- Carries a paint gun on a robot's last axis, with hoses through its middle.
- Gun side: Ø115 face, Ø92 H7 recess 4 deep, eight M5 on Ø104, two 4 mm dowel holes on that circle 22.5° off the screws, Ø65 bore.
- Robot side, datum: the end of a Ø90/Ø95 sleeve, which the flange must press on to nip a bearing.
- The driving hub ends 0.2 mm below the datum. It has a Ø70 bore, ten M4 threads on Ø80, and two 4 mm dowels on that circle standing 5 mm out, midway between threads.
- A liner in that bore ends 3.2 mm below the datum.
- A Ø124 ring with a 6 mm wide zero notch stays still 0.5 mm below.
- Load: 15 kg, 100 mm out and 100 mm off axis; drive torque up to 160 N m.
- Solvents. 200 a year.

Guns are changed often and cleaned with solvent, so paint would not last on this face. Stainless 304 needs none. The piece is round and is turned, then drilled and reamed.

Thickness adds up from the recess: 4 mm for the gun's spigot, 4.5 mm to sink the M4 heads, and 3.5 mm of metal under them, 12 mm in all. The heads lie below the recess floor, so the gun covers them and still seats flat. The screws have play in their holes and the flange stands clear of the hub, so the 160 N m passes by friction on the sleeve's end, 46 mm out: 160 / 0.046 / 10 = 350 N for each of the ten screws. At a friction of 0.15 that takes 2.3 kN of clamping force a screw; an M4 of class 8.8 gives about 4 kN.

A 3 mm spigot centres the flange in the hub's bore and stops 0.2 mm short of the liner. The flange lands on the sleeve before the hub, so its screws nip the bearing. The two dowel holes for the hub are reamed to 4.03 mm, which lets it slip on and off by hand.

A round notch 6 mm wide in the rim lines up with the ring's to set the axis to zero.

The still ring lies 0.5 mm behind the 12 mm rim. If the eight M5 threads ran right through, a gun screw that is too long would strike the ring and could jam the axis. So their holes are blind: 7 mm of thread in a hole drilled 9.4 mm deep, which leaves 2.6 mm of metal, or 1.3 mm under the drill's point. A screw that is too long stops at the end of the thread, and its head stands off the gun, where it is seen. The gun's screws must reach in 7 mm at most, or they don't clamp the gun; 5 mm, one diameter, is enough.

CAD program (build123d, mm):

```python
"""Tool flange. z points to the gun; the sleeve's end, from which the brief measures, is at z = 75."""

import math
from collections import namedtuple
from types import SimpleNamespace as Sizes
from build123d import *

FLANGE_OUT = 87
PILOT = 0.02
PITCH = {3: 0.5, 4: 0.7, 5: 0.8, 6: 1, 8: 1.25, 10: 1.5, 12: 1.75, 16: 2}
CLEAR = {3: 3.4, 4: 4.5, 5: 5.5, 6: 6.6, 8: 9, 10: 11, 12: 13.5}
CAP_HEAD = {3: (5.5, 2.5), 4: (7, 3), 5: (8.5, 4), 6: (10, 5), 8: (13, 6), 10: (16, 8), 12: (18, 10)}  # ISO 4762: head, key
Holes = namedtuple("Holes", "at spots d depth thread seat sink reamed", defaults=(0, 0, 0, False))


def sind(angle):
    return math.sin(math.radians(angle))


def cosd(angle):
    return math.cos(math.radians(angle))


def polar(radius, angle):
    return radius * cosd(angle), radius * sind(angle)


def circle_of(radius, count, first=0):
    return [polar(radius, first + 360 * k / count) for k in range(count)]


def top(z):
    return Pos(0, 0, z)


def tapped(at, spots, size, thread):
    """Drilled three pitches deeper than the thread."""
    return Holes(at, spots, size, thread + 3 * PITCH[size], thread)


def clearance(at, spots, size, depth, seat=0, sink=0):
    return Holes(at, spots, CLEAR[size], depth, 0, seat, sink)


def reamed(at, spots, d, depth):
    return Holes(at, spots, d, depth, reamed=True)


def tap_drill(size):
    return round(size - PITCH[size] + 0.001, 1)


def chamfered(profile):
    """A profile's corners (r, z), or (r, z, c) with a chamfer c, as plain points."""
    points = []
    for before, here, after in zip([profile[-1], *profile], profile, [*profile[1:], profile[0]]):
        if len(here) == 2:
            points.append(here)
            continue
        for other in (before, after):
            run = math.dist(here[:2], other[:2])
            points.append(tuple(here[i] + (other[i] - here[i]) * here[2] / run for i in (0, 1)))
    return points


def turned(profile):
    """The solid that a profile of (r, z) gives about z."""
    with BuildPart() as part:
        with BuildSketch(Plane.XZ):
            with BuildLine():
                Polyline(*chamfered(profile), close=True)
            make_face()
        revolve(axis=Axis.Z)
    return part.part


def drill(*patterns):
    """Cuts the hole patterns in the part that is being built."""
    cutters = []
    for h in patterns:
        r = tap_drill(h.d) / 2 if h.thread else h.d / 2
        steps = [(0, -h.depth), (r, -h.depth)]
        if h.thread:
            steps += [(r, -h.thread), (h.d / 2, -h.thread)]
        if h.seat:
            steps += [(h.d / 2, -h.sink), (h.seat / 2, -h.sink)]
        cutter = turned([*steps, (steps[-1][0], 0.3), (0, 0.3)])
        cutters += [cutter.moved(h.at * Pos(u, v)) for u, v in h.spots]
    add(cutters, mode=Mode.SUBTRACT)


def prism(outline, at, height, taper=0, mode=Mode.ADD):
    """Extrudes an outline from the face at."""
    extrude(at * outline, amount=abs(height), dir=Plane(at).z_dir * math.copysign(1, height), taper=taper, mode=mode)


def oblong(length, width, radius):
    with BuildSketch() as sketch:
        if 2 * radius < width:
            RectangleRounded(length, width, radius)
        else:
            SlotOverall(length, width)
    return sketch.sketch


HOSE_BORE = 32.5
NIP = 0.2
LINER = 35
SECOND = Sizes(radius=62, end=62, bulge=5, room=48)
TOOL_FLANGE = 57.5
FLANGE_Z = 75
FLANGE_RECESS = (46, 4)
FLANGE_SPIGOT = 3
ZERO_NOTCH = 3
WRIST_PIN = 4
WRIST_PIN_SEAT = 7
WRIST_PIN_SLIP = 0.03  # the piece that goes on over the dowels is reamed with the stock oversize reamer


def joint_holes(seat, through, radius, size, thread, count=12, sink=0, thick=12):
    """A circle of screws and two dowels: their holes in the face seat, and in the piece that is screwed on from the face through."""
    spots, pins = circle_of(radius, count, 180 / count), circle_of(radius, 2)
    return Sizes(taps=tapped(seat, spots, size, thread), seats=reamed(seat, pins, WRIST_PIN, WRIST_PIN_SEAT + 0.5),
                 holes=clearance(through, spots, size, thick + 1, CAP_HEAD[size][0] + 0.5 if sink else 0, sink), pins=reamed(through, pins, WRIST_PIN + WRIST_PIN_SLIP, thick + 1))


FLANGE_TURN = Rot(0, 0, 18)
FLANGE_JOINT = joint_holes(top(FLANGE_Z - NIP) * FLANGE_TURN, top(FLANGE_OUT - FLANGE_RECESS[1]) * FLANGE_TURN, 40, 4, 10, 10, 4.5, 8)
TOOL_TAPS = tapped(top(FLANGE_OUT), circle_of(52, 8, 22.5), 5, 7)  # blind, so that no gun screw can reach the still ring behind the rim
TOOL_DOWELS = reamed(top(FLANGE_OUT), circle_of(52, 2, 45), 4, 6)
FLANGE_PROFILE = [(HOSE_BORE, FLANGE_Z - FLANGE_SPIGOT), (LINER - PILOT, FLANGE_Z - FLANGE_SPIGOT, 0.5), (LINER - PILOT, FLANGE_Z), (TOOL_FLANGE, FLANGE_Z, 0.5), (TOOL_FLANGE, FLANGE_OUT, 0.5),
                  (FLANGE_RECESS[0], FLANGE_OUT, 0.5), (FLANGE_RECESS[0], FLANGE_OUT - FLANGE_RECESS[1]), (HOSE_BORE, FLANGE_OUT - FLANGE_RECESS[1], 1)]


def rim_notches(radius, width, depth, angles):
    """Round-bottomed notches in a rim."""
    return [Rot(0, 0, a) * Pos(radius - depth + width, 0) * oblong(2 * width, width, width / 2) for a in angles]


RING_MARK, FLANGE_MARK = (rim_notches(radius, 2 * ZERO_NOTCH, ZERO_NOTCH, [0]) for radius in (SECOND.radius, TOOL_FLANGE))  # the still ring's notch and the flange's, in line at the axis's zero; only the flange's is cut here


def notched_ring(profile, notches, *patterns):
    with BuildPart() as part:
        add(turned(profile))
        for notch in notches:
            prism(notch, top(0), FLANGE_OUT, mode=Mode.SUBTRACT)
        drill(*patterns)
    return part.part


result = notched_ring(FLANGE_PROFILE, FLANGE_MARK, FLANGE_JOINT.holes, FLANGE_JOINT.pins, TOOL_TAPS, TOOL_DOWELS)
```
